This gear takes the first 5:1 step in the oil-bath gearbox of a small electric vehicle. It is driven by a spur pinion of 17 teeth, module 1.25 and 20 degrees, whose axis lies 63.75 mm away and which brings 4.6 N m, at peak 9 N m, at 2,500 rpm. Measured from the shaft's 26 mm shoulder, the pinion's teeth reach from -1 to 15 mm, and a spacer of 24 mm outside diameter clamps the gear at 16 mm. The shaft's seat is 20.03 mm, with a key 6 mm wide and 14 mm long with round ends, standing 2.5 mm proud. The case leaves a radius of 65 mm, and the differential beside the gear 56 mm. We build 200 gearboxes a year.

A ratio of 5:1 from 17 teeth means 85 teeth, which at module 1.25 gives 108.75 mm over the tips, 1.6 mm clear of the differential. The peak tooth force is 9 N m / 10.6 mm = 850 N. On a face of 14 mm that bends the teeth with about 850 / (14 x 1.25 x 0.44) = 110 MPa, which is little for quenched and tempered 42CrMo4. The flanks come nearer their limit: their pressure is about 190 x 2.5 x √(850 / (14 x 21.25) x 6 / 5) = 880 MPa at peak and 630 MPa at 4.6 N m, and this steel stands about 700 MPa for good. So it needs no further hardening as long as the peaks are short, but at 4.6 N m only a tenth is in reserve. The gear is turned from bar, broached and hobbed.

The face is 2 mm narrower than the pinion's, so small end float costs no contact. A hub of 34 mm stands 2 mm out to meet the spacer.

The 20 mm bore presses onto the shaft. Even if the key carried all 45 N m, its 8 mm straight length would see 4,500 N / (8 x 2.5) = 225 MPa. The keyway is 2.8 mm deep and so clears the key's top.

CAD program (CadQuery, mm):

```python
"""Counter gear; the shaft's shoulder is at z = 6."""

from math import acos, cos, degrees, pi, radians, sin, tan
import cadquery as cq

SIDES = (1, -1)  # the two flanks of a tooth gap
KEY_W = 6
KEY_HUB = 2.8
FIRST_MODULE = 1.25
COUNTER_TEETH = 85
BACKLASH = 0.12
FIRST_FACE = (6, 20)
COUNTER_GEAR_SECTION = [(20, 6), (FIRST_MODULE * (COUNTER_TEETH + 2), 6), (FIRST_MODULE * (COUNTER_TEETH + 2), 20), (34, 20), (34, 22), (20, 22)]  # diameter, height
BORE_CHAMFER = 0.5


def polar(r, angle):
    return r * cos(radians(angle)), r * sin(radians(angle))


def tooth_half_angle(module, teeth, r, pressure=20, backlash=BACKLASH):
    """Half the angle that an involute tooth spans at radius r."""
    pitch_r = module * teeth / 2
    base = pitch_r * cos(radians(pressure))
    involute = lambda radius: tan(a := acos(min(base / radius, 1))) - a
    return degrees((pi * module - backlash) / 4 / pitch_r + involute(pitch_r) - involute(r))


def tooth_gaps(module, teeth, z, height):
    """The gaps of a spur gear whose first tooth lies on x."""
    root, tip = module * (teeth / 2 - 1.25), module * (teeth / 2 + 1.2)
    flanks = [[polar(r, way * (180 / teeth - tooth_half_angle(module, teeth, r))) for r in (root, (root + tip) / 2, tip)] for way in SIDES]
    gap = (
        cq.Workplane("XY", origin=(0, 0, z))
        .moveTo(*flanks[0][0])
        .threePointArc(flanks[0][1], flanks[0][2])
        .lineTo(*flanks[1][2])
        .threePointArc(flanks[1][1], flanks[1][0])
        .close()
        .extrude(height)
        .val()
    )
    return cq.Workplane("XY").polarArray(0, 180 / teeth, 360, teeth).eachpoint(lambda loc: gap.moved(loc))


blank = (
    cq.Workplane("XZ")
    .polyline([(d / 2, z) for d, z in COUNTER_GEAR_SECTION])
    .close()
    .revolve(360, (0, 0), (0, 1))
    .edges(cq.selectors.RadiusNthSelector(0))
    .chamfer(BORE_CHAMFER)
)
keyway = cq.Workplane("XY").box(10 + KEY_HUB, KEY_W, 300, centered=(False, True, True))

result = (
    blank
    .cut(tooth_gaps(FIRST_MODULE, COUNTER_TEETH, FIRST_FACE[0], FIRST_FACE[1] - FIRST_FACE[0]))
    .cut(keyway)
)
```
